When a robot's waist or shoulder runs past its limit, this piece hits a hardened 25 mm pin in a polyurethane sleeve and must give way before a gearbox does. It stands in a blind hole in an iron casting, reamed to 24.97 mm and 32 mm deep; the last millimetre is only rough-bored, to about 24.5 mm. A 10 mm hole behind it lets a bent piece be knocked out. Measured from the casting's face, the pin's tip is 32 mm away and the surface it stands on at least 50 mm. At the waist the blow may come from either side. The force must stay under 32.7 kN while up to 700 J is absorbed, sleeve included. With three in each robot, 450 are needed a year.

The piece is a fuse, so it is soft S355 and is never hardened. It is turned, two flats are milled, and the diameter is ground last for the press fit.

It stands out 48 mm, which overlaps the pin by 16 mm and leaves at least 2 mm to the surface behind. The blow lands about 40 mm from the casting. A round of 25 mm, for which S355 promises 345 MPa, starts to bend fully at 25³ / 6 × 345 / 40 = 22 kN, and reaches about 32 kN as the steel hardens to 490 MPa. That is close to the limit, and S355 may be as strong as 630 MPa, which would take 41 kN and could break the gearbox first. So the bar's certificate must show no more than 500 MPa, which gives 32.6 kN, and a batch should be bent on a press.

Two flats, 18 mm apart over the last 18 mm, give the sleeve a face on either side. The first 2 mm of the seated end are 22 mm across, so it reaches the floor past the reamed length.

CAD program (CadQuery, mm):

```python
"""Stop dog."""

import cadquery as cq

BREAK = 0.5  # chamfer on turned and dressed edges

DOG_D = 25
DOG_SEATED = 32
DOG_FREE = 48
DOG_FLATS = 18
DOG_TIP = 18
NOSE_D = DOG_D - 3
NOSE_END = 2 - DOG_SEATED  # its nose stands on the seat's floor, past the reamer's reach

dog = (
    cq.Workplane("XZ")
    .polyline([
        (0, -DOG_SEATED),
        (NOSE_D / 2 - BREAK, -DOG_SEATED),
        (NOSE_D / 2, -DOG_SEATED + BREAK),
        (NOSE_D / 2, NOSE_END),
        (DOG_D / 2 - BREAK, NOSE_END),
        (DOG_D / 2, NOSE_END + BREAK),
        (DOG_D / 2, DOG_FREE - BREAK),
        (DOG_D / 2 - BREAK, DOG_FREE),
        (0, DOG_FREE),
    ])
    .close()
    .revolve(360, (0, 0), (0, 1))
)

flats = (
    cq.Workplane("XY", origin=(0, 0, DOG_FREE))
    .pushPoints([(0, side * (DOG_FLATS + DOG_D) / 2) for side in (1, -1)])
    .rect(DOG_D, DOG_D)
    .extrude(-DOG_TIP)
)

result = dog.cut(flats)
```
